The tilting joint of a milling head sits in an arm that is open on its outer side, and this part closes it against dust and chips. Datum is the tilt axis and the arm's outer face. The arm is 240 mm wide with 15 mm side walls, is rounded below the axis by 80 mm radii, and ends 300 mm above it.

A cable bundle 36 mm across comes out 241 mm above the axis, runs down 62 mm outside the face, and turns back in at the axis. M5 x 25 screws come through the side walls 33 mm inside the face, at -10, 70 and 150 mm from the axis. It must come off for service. Ten are made a year.

The cover is a deep, rounded shell with fixing tongues inside, and only ten are needed a year. A mould would never pay, and folded sheet can't take the double curve. It is printed in PA12, which is tough enough for flying chips.

The bundle's outside lies 62 + 18 = 80 mm from the arm. The shell is 87 mm deep with a 4 mm wall, so 3 mm remain. It follows the arm's outline and stops 4 mm below its top. The outer edge is rounded by 35 mm, and the upper end slopes.

Six tongues, 12 mm thick, reach 45 mm into the arm with 0.3 mm of play at each wall. They hold heat-set M5 inserts, because threads in the plastic would wear with repeated service. Their holes are 6.4 mm wide, 0.6 mm less than the inserts. In holes of 7 mm, as wide as the inserts themselves, the knurls would find no plastic to melt into and the inserts would spin or pull out. The screws come in from the sides, so the outer face has no holes.

The part in CadQuery (millimetres):

```python
"""Arm cover. The tilt axis is z and the arm's outer face is z = 0; y points up, and the shell stands out toward -z."""

import cadquery as cq

OUTPUT_Z = 33
REGISTER = 3
JOINT_FACE = OUTPUT_Z - REGISTER
C_SEAT_Z = 2320
YOKE_TOP = C_SEAT_Z - JOINT_FACE
A_Z = 1990
ARM_OUT = -178
ARM_WIDTH = 240
ARM_CORNER = 80
ARM_WALL = 15
ARM_TOP = YOKE_TOP - A_Z
COVER_DEPTH, COVER_WALL, COVER_ROUND, COVER_SLOPE, COVER_SCREW_X, COVER_SCREW_ZS = 87, 4, 35, 40, -145, (-10, 70, 150)
TONGUE_Y, INSERT = ARM_WIDTH / 2 - ARM_WALL - 0.3, (7, 9.5)  # heat-set insert M5
INSERT_HOLE = INSERT[0] - 0.6  # leaves plastic for the knurls to melt into


def cover_form(inset):
    """The rounded side cover of the arm, or the room in it."""
    half = ARM_WIDTH / 2 - inset
    depth, top = COVER_DEPTH - inset, ARM_TOP - 4 - inset
    return (
        cq.Workplane("YZ")
        .polyline([(-half, 0), (-half, -depth), (top - COVER_SLOPE, -depth), (top, -10), (top, 0)])
        .close()
        .extrude(half, both=True)
        .faces("<Y").edges("|Z").fillet(ARM_CORNER - inset)
        .faces("<Z").edges("not >Y").fillet(COVER_ROUND - inset)
    )


def tongue_blocks(inner, outer, height):
    """Blocks at every screw on both sides, from z = -12 up."""
    return (
        cq.Workplane("XY", origin=(0, 0, -12))
        .pushPoints([(side * (inner + outer) / 2, z) for side in (-1, 1) for z in COVER_SCREW_ZS])
        .rect(outer - inner, 24)
        .extrude(height)
    )


screw_height = COVER_SCREW_X - ARM_OUT

# tongues inside the arm take the screws
tongues = tongue_blocks(TONGUE_Y - 12, TONGUE_Y, screw_height + 24)
roots = tongue_blocks(TONGUE_Y - 12, ARM_WIDTH / 2 - 2, 12)
insert_holes = (
    cq.Workplane("YZ")
    .pushPoints([(z, screw_height) for z in COVER_SCREW_ZS])
    .circle(INSERT_HOLE / 2)
    .extrude(TONGUE_Y, both=True)
)

result = cover_form(0).cut(cover_form(COVER_WALL)).union(tongues).union(roots).cut(insert_holes)
```
